Design a stiffener for the upper skin of a drone's inner wing. It runs along the span, 842 mm aft of the aircraft's nose, from 122 to 618 mm out from the centreline. Over that length the inside of the skin drops from 32 to 29 mm above the wing's chord plane, in a slight curve. The stiffener crosses ribs at 130 mm (3 mm thick) and at 190, 340, 476 and 612 mm (2 mm thick), and should fix their spacing during assembly. Neighbouring stiffeners leave it a 45 mm wide strip of skin to support, under 0.95 kPa. Skin and ribs are ABS and may warm by 35 K. Each aircraft has one on either side, which makes 200 a year.

The strip of skin loads the stringer with 0.95 kPa × 45 mm = 0.043 N/mm. Over the longest bay of 150 mm, the moment at a rib is about 0.1 × 0.043 × 150² = 97 N mm.

I make it 7 mm deep and 1.5 mm thick. At each rib a slot 2.6 mm deep leaves 4.4 mm, where the stress is 97 / 4.8 mm³ = 20 MPa. That is about half of what ABS bears, before counting the help of the bonded skin.

The slots are 0.2 mm wider than the ribs. The pieces interlock, so the stringer spaces the ribs without a jig.

It is ABS like the skin, since a strip that did not grow would pull the skin into waves on a hot day. Laser cutting from flat sheet gives the curved edge and the slots in one pass, and a flat piece fits either wing.

CAD program (FreeCAD, mm):

```python
"""Centre stringer C."""

import math
import FreeCAD as App
import Part
from FreeCAD import Vector

GLUE = 0.12
RIB, ROOT_RIB = 2, 3  # the wing's ribs and webs are of the skins' ABS, and grow with them in the sun
FOIL_EDGE = 0.3  # half the trailing edge inside the skins
PANEL_X = 672
WING_FOIL = dict(thick=0.14, camber=0.04)
CENTRE_ROWS = [(20, 552, 1130, 320, 0), (60, 574, 1102, 319, 0), (104, 601, 1074, 317, 0), (160, 634, 1048, 312, 0), (230, 665, 1029, 304, 0),
               (320, 690, 1016, 294, 0), (450, 708, 1005, 283, 0), (PANEL_X, 720, 993, 273, 0)]
ROOT_RIB_X = 130
CENTRE_RIB_XS = (190, 340, 476, 612)
CENTRE_BOX_END = CENTRE_RIB_XS[-1] + 6
STRINGER = dict(thick=1.5, deep=7, slot=2.5)  # its slots set the ribs' stations
CENTRE_STRINGER_YS = (762, 800, 842, 890)
CENTRE_STRINGERS = [(y, side, ROOT_RIB_X - 8, CENTRE_BOX_END) for side in (1, -1) for y in CENTRE_STRINGER_YS]


def curve(rows):
    """The values of rows at any station, on a natural cubic spline."""
    knots = [row[0] for row in rows]
    steps = [b - a for a, b in zip(knots, knots[1:])]
    columns, bends = list(zip(*rows))[1:], []
    for values in columns:
        upper, right = [0], [0]
        for i in range(1, len(steps)):
            pivot = 2 * (steps[i - 1] + steps[i]) - steps[i - 1] * upper[-1]
            turn = (values[i + 1] - values[i]) / steps[i] - (values[i] - values[i - 1]) / steps[i - 1]
            upper.append(steps[i] / pivot)
            right.append((6 * turn - steps[i - 1] * right[-1]) / pivot)
        bend = [0] * len(knots)
        for i in range(len(steps) - 1, 0, -1):
            bend[i] = right[i] - upper[i] * bend[i + 1]
        bends.append(bend)

    def at(station):
        i = min(max(sum(knot <= station for knot in knots) - 1, 0), len(steps) - 1)
        b = (station - knots[i]) / steps[i]
        a = 1 - b
        return [a * v[i] + b * v[i + 1] + ((a**3 - a) * m[i] + (b**3 - b) * m[i + 1]) * steps[i] ** 2 / 6 for v, m in zip(columns, bends)]
    return at


def spaced(first, last, count):
    """Stations from first to last, evenly spaced."""
    return [first + (last - first) * k / count for k in range(count + 1)]


def solve(rising, low, high):
    """Where a rising function passes zero."""
    for _ in range(24):
        middle = (low + high) / 2
        low, high = (low, middle) if rising(middle) > 0 else (middle, high)
    return middle


def spline(points):
    """An edge through the points."""
    bspline = Part.BSplineCurve()
    bspline.interpolate(points)
    return bspline.toShape()


def aerofoil(rows, thick, camber):
    """The surface inside a wing's skins: t runs from the trailing edge below (-1) round the nose to the trailing edge above (1)."""
    plan = curve(rows)

    def surface(x, t):
        lead, trail, height, rise = plan(x)
        s = t * t
        half = 5 * thick * (0.2969 * t + math.copysign(1, t) * s * (-0.126 - 0.3516 * s + 0.2843 * s**2 - 0.1036 * s**3))  # NACA four-digit thickness
        return Vector(x, lead + (trail - lead) * s, rise + height * (half + 4.88 * camber * s * (1 - s) * (1 - 0.38 * s)) + FOIL_EDGE * t * s)
    return surface


def foil_z(surface, x, y, side):
    return surface(x, side * solve(lambda t: surface(x, side * t).y - y, 0, 1)).z


CENTRE = aerofoil(CENTRE_ROWS, **WING_FOIL)


def stringer_edge(surface, x, y, side):
    return side * (min(side * foil_z(surface, x, y + face * STRINGER["thick"] / 2, side) for face in (-1, 1)) - GLUE)


def stringer(surface, ribs, y, side, first, last):
    """Stiffens a skin; drawn in its own YZ plane with y along the span, and slotted for each rib (station, thickness)."""
    def edge(x, sunk):
        return Vector(0, x, stringer_edge(surface, x, y, side) - side * sunk)

    stations = spaced(first, last, 8)
    outer = [edge(x, 0) for x in reversed(stations)]
    inner = [edge(x, STRINGER["deep"]) for x in stations]
    profile = Part.Face(Part.Wire([
        spline(outer),
        Part.makeLine(outer[-1], inner[0]),
        spline(inner),
        Part.makeLine(inner[-1], outer[0]),
    ]))
    for x, thick in ribs:
        if first < x < last:
            middle = edge(x, STRINGER["deep"])
            w, h = thick / 2 + 0.1, STRINGER["slot"] + 0.1
            corners = [middle + Vector(0, a * w, b * h) for a, b in ((-1, -1), (1, -1), (1, 1), (-1, 1), (-1, -1))]
            profile = profile.cut(Part.Face(Part.makePolygon(corners))).Faces[0]
    half = Vector(STRINGER["thick"] / 2, 0, 0)
    return profile.extrude(half).fuse(profile.extrude(-half)).removeSplitter()


k = 2

result = stringer(CENTRE, [(ROOT_RIB_X, ROOT_RIB), *[(x, RIB) for x in CENTRE_RIB_XS]], *CENTRE_STRINGERS[k])
Part.show(result)
```
